The outer end of each quadcopter arm is an open carbon tube, 50 mm outside and 44 inside. Design a cap that closes it and carries the navigation light.

Measure from the tube's end, outward positive. The motor's clamp on the tube begins at -17, so only 17 mm of bare tube is free. The motor's underside hangs over the cap, 35 above the tube's axis; below the tube there is room.

The light has a round stem, 16 in diameter and 12 long, behind a 22 mm flange. It looks outward along the arm, and its 3 mm lead comes through the tube.

The cap takes knocks when the arm is folded and carried, and it sits in spray and sun. A mechanic must be able to take it off with a hand tool and use it again. We build 400 arms a year.

With 17 mm of bare tube, the cap can grip 16. I print it in PA12, because the hollow dome, the shoulder and the slits come in one piece without a tool.

The grip is a split band, 4 mm thick, bored to the tube's 50. It has a 1.5 slit at the bottom and two ears for an M3 bolt, 33.5 below the axis, where nothing is in the way. A second slot, 2 mm wide, runs across the lower part between band and dome. Without it the closed dome would hold the band open.

A shoulder of 2 mm inside stops the cap on the tube's end. The dome is 58 in diameter, so it passes 6 mm under the motor. It stands out 14 and is rounded with 11, so that it glances off things. Its end wall is 3 thick, with a 16.3 hole in which the light is bonded.

The part in CadQuery (millimetres):

```python
"""End cap. z runs along the arm from the tube's end, and y is up."""

import cadquery as cq

CLEAR = {3: 3.4, 4: 4.5, 5: 5.5, 6: 6.6}  # clearance holes
TUBE_D = 50
CAP_D, CAP_GRIP, CAP_L, CAP_SCREW_Z, CAP_EAR_W, LIGHT_D = 58, 16, 30, -33.5, 11, 16
BASE = (True, False, False)

r, nose = CAP_D / 2, CAP_L - CAP_GRIP
ear_r, ear_z = CAP_GRIP / 2 - 3, -CAP_GRIP / 2 - 1

cap = (
    cq.Workplane("XY", origin=(0, 0, -CAP_GRIP))
    .circle(r)
    .extrude(CAP_L)
    .faces(">Z")
    .edges()
    .fillet(11)
)

ears = (
    cq.Workplane("YZ")
    .moveTo(0, ear_z - ear_r)
    .lineTo(CAP_SCREW_Z, ear_z - ear_r)
    .threePointArc((CAP_SCREW_Z - ear_r, ear_z), (CAP_SCREW_Z, ear_z + ear_r))
    .lineTo(0, ear_z + ear_r)
    .close()
    .extrude(CAP_EAR_W / 2, both=True)
)

inside = (
    cq.Workplane("XZ")
    .polyline([(0, -CAP_GRIP), (TUBE_D / 2 + 1, -CAP_GRIP), (TUBE_D / 2, 1 - CAP_GRIP), (TUBE_D / 2, 0), (r - 6, 0), (r - 6, nose - 8), (r - 11, nose - 3), (0, nose - 3)])
    .close()
    .revolve(360, (0, 0, 0), (0, 1, 0))
)

light = cq.Workplane("XY").circle((LIGHT_D + 0.3) / 2).extrude(nose)
slit = cq.Workplane("XY").box(1.5, CAP_D, CAP_GRIP, centered=BASE).translate((0, -CAP_D, -CAP_GRIP))
relief = cq.Workplane("XY").box(CAP_D, CAP_D - r / 2, 2, centered=BASE).translate((0, -CAP_D, -2))
screw = cq.Workplane("YZ").moveTo(CAP_SCREW_Z, ear_z).circle(CLEAR[3] / 2).extrude(r, both=True)

result = (
    cap.union(ears)
    .cut(inside)
    .cut(light)
    .cut(slit)
    .cut(relief)  # frees the band from the dome
    .cut(screw)
)
```
